A sewer robot tows its tether by a hinged coupling. This is the hinged half; it also holds the electrical socket. Distances run back from the hinge axis.

- Fork on the robot: 32 mm slot, flat end face at −12, prongs within 20 mm of the axis. A shoulder screw from each side: 8 mm shoulder to 14.1 mm from the middle, then 7.5 mm of M6.
- Swing: 9° down to 30° up, with firm stops.
- An 8 mm cable passes forward through the hinge.
- Socket insert: 30 x 16 mm, face at 44, with 26 x 16 mm for terminals ahead of it, filled with epoxy once they are wired.
- Plug: 38.9 mm spigot ending at 44, with a face seal; a 4 mm key on top, centred at 48; flange at 56.3, so that the spigot seats first.
- Coupling nut: M48 x 2, 58 mm across, front at 37.
- Pull: 2,000 N. Sewage; 40 a year.

The rear half is all round, so the part starts as turned stainless 304 bar; the tongue is milled afterwards.

The tongue is 31.6 mm wide. Each screw's shoulder enters a recess 1.7 mm deep, which takes the pull in place of the thread: 1,000 N / (8 × 1.7) = 74 MPa. Two slanted flats on the tongue's front lie against the fork's face at 9° down and 30° up, so the stops need no extra piece.

The cable's 12 mm bore flares forward into a slot 21 mm high, because the cable changes its angle as the hinge swings. The slot stays 12 mm wide and leaves 0.6 mm beyond the screw tips.

From the rear, stepped bores of 39, 30 and 26 mm seat spigot, insert and terminals. The ledge at 44 mm is the seal's face. A 4.2 mm slot through the top of the thread guides the key.

A 56 mm collar from 24 to 34 mm clears the fork at every angle and covers the front of the nut.

The model, in FreeCAD:

```python
"""Tether knuckle. The two slanted flats of the tongue lie against the fork at the ends of its swing."""

import FreeCAD as App
import Part
from FreeCAD import Vector
from math import cos, radians, sin

DROOP = 9
KNUCKLE_RISE = 30
FORK_IN = 16
FORK_R = 18
FORK_STOP, CABLE_SLOT = -12, (12, -8, 13, 4)  # the face that stops the tongue; the flare for its cable: width, bottom, top, end
COLLAR_S = (24, 34)
NUT_R = 29
COUPLING_D = 48
PLUG_FACE = 56
INSERT_D = 30
PIN_SINK = 1.7
SPIGOT_D, SPIGOT_END, INSERT_LENGTH, PLUG_KEY, PLUG_KEY_D = 39, 44, 16, 48, 4  # the key enters its slot before the contacts meet
WIRING_D, WIRING_LENGTH = 26, 16  # the room for the terminals behind each insert
X = Vector(1, 0, 0)


def turned(points):
    """A piece turned about the x axis, from (place along the axis, radius)."""
    corners = [Vector(x, radius, 0) for x, radius in points]
    section = Part.Face(Part.makePolygon(corners + corners[:1]))
    return section.revolve(Vector(0, 0, 0), X, 360)


flat = lambda angle, *heights: [((FORK_STOP + z * sin(radians(angle))) / cos(radians(angle)), z) for z in heights]
r, (width, low, high, end) = COUPLING_D / 2, CABLE_SLOT

# tongue
outline = [*flat(-DROOP, -6, -FORK_R), (COLLAR_S[0], -FORK_R), (COLLAR_S[0], FORK_R), *flat(KNUCKLE_RISE, FORK_R, 9)]
corners = [Vector(x, FORK_IN - 0.2, z) for x, z in outline]
tongue = Part.Face(Part.makePolygon(corners + corners[:1])).extrude(Vector(0, -(2 * FORK_IN - 0.4), 0))

# collar and coupling
coupling = turned([
    (COLLAR_S[0], 0),
    (COLLAR_S[0], NUT_R - 2),
    (COLLAR_S[0] + 1, NUT_R - 1),
    (COLLAR_S[1] - 1, NUT_R - 1),
    (COLLAR_S[1], NUT_R - 2),
    (COLLAR_S[1], r - 1.5),
    (COLLAR_S[1] + 4, r - 1.5),
    (COLLAR_S[1] + 4, r),
    (PLUG_FACE - 1.3, r),
    (PLUG_FACE, r - 1.3),
    (PLUG_FACE, 0),
])
part = tongue.fuse(coupling).removeSplitter()

# stepped bore for the spigot, the insert, the wiring and the cable
insert_end = SPIGOT_END - INSERT_LENGTH
wiring_end = insert_end - WIRING_LENGTH
part = part.cut(turned([
    (PLUG_FACE, 0),
    (PLUG_FACE, SPIGOT_D / 2 + 0.8),
    (PLUG_FACE - 0.8, SPIGOT_D / 2),
    (SPIGOT_END, SPIGOT_D / 2),
    (SPIGOT_END, INSERT_D / 2),
    (insert_end, INSERT_D / 2),
    (insert_end, WIRING_D / 2),
    (wiring_end, WIRING_D / 2),
    (wiring_end, width / 2),
    (PLUG_FACE - 100, width / 2),
    (PLUG_FACE - 100, 0),
]))

# keyway
key_width = PLUG_KEY_D + 0.2
part = part.cut(Part.makeBox(PLUG_FACE, key_width, NUT_R, Vector(PLUG_KEY - PLUG_KEY_D + 1, -key_width / 2, 0)))

# cable flare
w = width / 2
a, b = Vector(end, -w, low + w), Vector(end, w, low + w)
c, d = Vector(end, w, high - w), Vector(end, -w, high - w)
slot = Part.Wire([
    Part.Arc(a, Vector(end, 0, low), b).toShape(),
    Part.LineSegment(b, c).toShape(),
    Part.Arc(c, Vector(end, 0, high), d).toShape(),
    Part.LineSegment(d, a).toShape(),
])
part = part.cut(Part.Face(slot).extrude(Vector(2 * FORK_STOP, 0, 0)))

# pin hole, sunk at both ends
part = part.cut(Part.makeCylinder(3, 2 * FORK_IN, Vector(0, FORK_IN, 0), Vector(0, -1, 0)))
for s in (1, -1):
    part = part.cut(Part.makeCylinder(4, PIN_SINK, Vector(0, s * (FORK_IN - 0.2), 0), Vector(0, -s, 0)))

result = part.removeSplitter()
Part.show(result)
```
